Between a spinning bar and the pulley that drives it we need a spacer, so that the bar can sweep under the belt with at least 3 mm of air.

Take the pulley's flat underside as datum, on the spin axis. The pulley is 25.5 mm in diameter, and its belt's lower edge runs 1.5 mm above the datum. From the datum a sleeve goes down 11.75 mm. It is 7 mm in diameter with two flats 5.8 mm apart, and tapers by 0.55 degrees a side. It passes through this part and then the 7.5 mm bar, and must still stand out at least 1 mm below as the thrust face. Two 2 mm screws, 6.5 mm either side of the axis and square to the flats, go through into the bar.

The drive stalls at 0.016 N m. 20,000 a year.

The air under the belt needs at least 1.5 mm of thickness, and the sleeve allows at most 11.75 - 7.5 - 1 = 3.25 mm. Plywood of 2.5 mm lies between the two: it gives 4 mm of air and leaves 1.75 mm of sleeve standing out. Laser cutting makes the disc complete.

The middle hole copies the sleeve's flatted shape, 6.92 mm in diameter and 5.72 across the flats. That is 0.08 mm tight at the pulley, so the disc turns with the sleeve and cannot rattle.

Both screw holes are 2.2 mm, clear of the thread, because the screws must draw the bar up against the pulley with the disc clamped between.

At 22 mm the disc stays inside the pulley's edge and keeps 3.4 mm of wood outside each screw hole.

CAD program (FreeCAD, mm):

```python
"""Blade disc. Origin on the spin axis, in the face that lies on the bar; the pulley's underside is at z = PLY."""

from math import radians, tan

import FreeCAD as App
import Part
from FreeCAD import Vector

PLY = 2.5  # set, with the kerf, to each batch of sheet as measured
GRIP = 0.08  # interference in plywood
CLEAR_D = 2.2
DISC_D = 22
SLEEVE_D = 7
SLEEVE_FLATS = 5.8
SLEEVE_DRAFT = 0.55
PULLEY_SCREW_PITCH = 13


def flatted(diameter, flats):
    """A cylinder, PLY high, with two flats that face along x."""
    width = diameter + 1
    slab = Part.makeBox(flats, width, PLY, Vector(-flats / 2, -width / 2, 0))
    return Part.makeCylinder(diameter / 2, PLY).common(slab)


def sleeve_hole(layer):
    """Grips the pulley's drafted sleeve, so many layers down."""
    less = GRIP + 2 * layer * PLY * tan(radians(SLEEVE_DRAFT))
    return flatted(SLEEVE_D - less, SLEEVE_FLATS - less)


disc = Part.makeCylinder(DISC_D / 2, PLY)
disc = disc.cut(sleeve_hole(0))
for x in (-PULLEY_SCREW_PITCH / 2, PULLEY_SCREW_PITCH / 2):
    disc = disc.cut(Part.makeCylinder(CLEAR_D / 2, PLY, Vector(x, 0, 0)))

result = disc
Part.show(result)
```
